- One of three equal cranks that carry a shaker's platform round a circle of 10 mm radius at up to 200 rpm.
- Datum: z 0 is the upper face of the fixed bearing pair, on the crank's axis; z up.
- Fixed pair: two 608 bearings (8 mm bore, 7 mm wide) with a 6 mm spacer between, filling z 0 to −20.
- Platform bearing: one 608, its lower face at z 16, axis at x 10.
- The inner rings slide on by hand. DIN 471 8 mm circlips, 0.8 mm thick, hold them over shims of about 0.3 mm, with 0.05 mm end play at most.
- On one of the three, a pulley with a 32 mm recess is centred on the crank from z 4 to 8.5. On another, a flat disc lies at z 8.5. Both are held by M3 screws at (−7, ±8.5).
- Worst load: 18 N sideways and 70 N down at the platform bearing. On one of the three, a belt adds about 30 N (estimate) sideways at z 8.5.
- Dry, indoors. 9,000 yearly.

Two parallel pins and a round web can all be turned, with the offset pin cut in a fixture that shifts the bar by 10 mm. Free-cutting steel suits that, and blackening protects it indoors without building up on the seats.

Both pins are 7.99 mm, so the 8 mm inner rings slide on. With 18 N acting 23 mm from the upper fixed bearing's middle, 70 N acting 10 mm off axis and the belt's 30 N at 12 mm, the journal sees about 1,470 N mm, or 29 MPa.

The web is 31.9 mm across and 4.5 mm thick, to fill the pulley's recess with 0.1 mm of play, and has two M3 threads. Collars 11.5 mm in diameter, 4 mm high below it and 7.5 mm above, set the bearing heights and touch only the inner rings.

Each circlip groove is 7.6 mm in diameter and 0.9 mm wide. It starts 0.25 mm past the bearing, which leaves room for the shim, the clip and the allowed play.

The model, in OpenSCAD:

```openscad
// Crank. z = 0 is the web's underside; the post stands at +x.

$fn = 96;

THROW = 10;
BEARING_W = 7;
JOURNAL_D = 7.99;
SPACER_H = 6;
SHAFT_GROOVE_D = 7.6;
SHAFT_GROOVE_W = 0.9;
SHAFT_TIP = 2;
SHAFT_CLIP_T = 0.8;
SHIM_T = 0.3;
END_PLAY = 0.05;
GROOVE_OFFSET = SHIM_T + SHAFT_CLIP_T + END_PLAY - SHAFT_GROOVE_W;  // from the bearing's face
JOURNAL_L = 2 * BEARING_W + SPACER_H;
COLLAR_D = 11.5;
COLLAR_H = 4;
WEB_D = 32;
WEB_T = 4.5;
POST_COLLAR_H = 7.5;
WEB_HOLES = [[-7, -8.5], [-7, 8.5]];
PULLEY_PLAY = 0.1;
TIP_CHAMFER = 0.3;
eps = 0.01;

// A crank's journal or post, standing on the web: collar, bearing seat, circlip groove and tip.
module spindle(collar, seat) {
    groove = collar + seat + GROOVE_OFFSET;
    top = collar + seat + SHAFT_TIP;
    rotate_extrude()
        polygon([
            [0, 0],
            [COLLAR_D / 2, 0],
            [COLLAR_D / 2, collar],
            [JOURNAL_D / 2, collar],
            [JOURNAL_D / 2, groove],
            [SHAFT_GROOVE_D / 2, groove],
            [SHAFT_GROOVE_D / 2, groove + SHAFT_GROOVE_W],
            [JOURNAL_D / 2, groove + SHAFT_GROOVE_W],
            [JOURNAL_D / 2, top - TIP_CHAMFER],
            [JOURNAL_D / 2 - TIP_CHAMFER, top],
            [0, top]
        ]);
}

module web() {
    difference() {
        cylinder(r = WEB_D / 2 - PULLEY_PLAY / 2, h = WEB_T);
        for (p = WEB_HOLES)
            translate([p[0], p[1], -eps])
                cylinder(r = 1.5, h = WEB_T + 2 * eps);
    }
}

union() {
    web();
    // journal
    rotate([180, 0, 0])
        spindle(COLLAR_H, JOURNAL_L);
    // post
    translate([THROW, 0, WEB_T])
        spindle(POST_COLLAR_H, BEARING_W);
}
```
